The mast of a wall plastering robot rocks sideways, 3° each way, on this pin. It lies in a yoke 100 mm long whose two cheeks, each 19.9 mm thick, stand 60.2 mm apart and are reamed in line to 22 mm; an M8 set screw through the side of each cheek grips it, so it neither turns nor slides. Between them a hub rocks on it in two bronze bushes of 22 mm bore, each 20 mm long behind a 2 mm flange that faces its cheek. Weight and levelling drive together press the hub down on the pin with up to 4.1 kN, and a wall that catches one end of the blade twists it about the vertical with 146 N m. It is pushed in from one end at assembly, through both cheeks and the hub, and works in mortar dust. We need 200 a year.

The pin must slide through four bores in line and then serve as a journal for bronze. I turn it from C45, harden the surface by induction so that grit wears the bush first, and grind it to 21.96 mm, which leaves 0.04 mm in the 22 mm bores.

The downward load puts 2.05 kN on each bush. The twist adds 146 / 0.036 = 4.1 kN at right angles, together 4.5 kN. At 12 mm from the cheek that is 55 N m, or 53 MPa in the pin, and 4,500 / (22 × 20) = 10 MPa on the bush. Strength is therefore no issue, and a plain cylinder will do, without shoulders or grooves.

It is 100 mm long, flush with the yoke. A 1 mm chamfer at each end leads it through the bores, and a centre hole in one end supports it during turning. A chuck on the other end would be in the wheel's way, so the pin is ground centreless, over its whole length.

The part in OpenSCAD (millimetres):

```openscad
// Roll pin.

$fn = 96;

BUSH_BORE = 22;
STAND_L = 100;
ROLL_PIN_L = STAND_L;
eps = 0.01;

function pin_profile(d, length, edge = 0.5) = [
    [0, 0], [d / 2 - edge, 0], [d / 2, edge],
    [d / 2, length - edge], [d / 2 - edge, length], [0, length]
];

// Revolves a profile of (radius, z) about Z.
module turned(profile) {
    rotate_extrude() polygon(profile);
}

module centre_hole(z) {
    slope = 1.45 / 2.5;
    turned([[0, z - 2.5], [1.45 + eps * slope, z + eps], [0, z + eps]]);
}

ROLL_PIN_PROFILE = pin_profile(BUSH_BORE - 0.04, ROLL_PIN_L, 1);

difference() {
    turned(ROLL_PIN_PROFILE);
    centre_hole(ROLL_PIN_L);
}
```
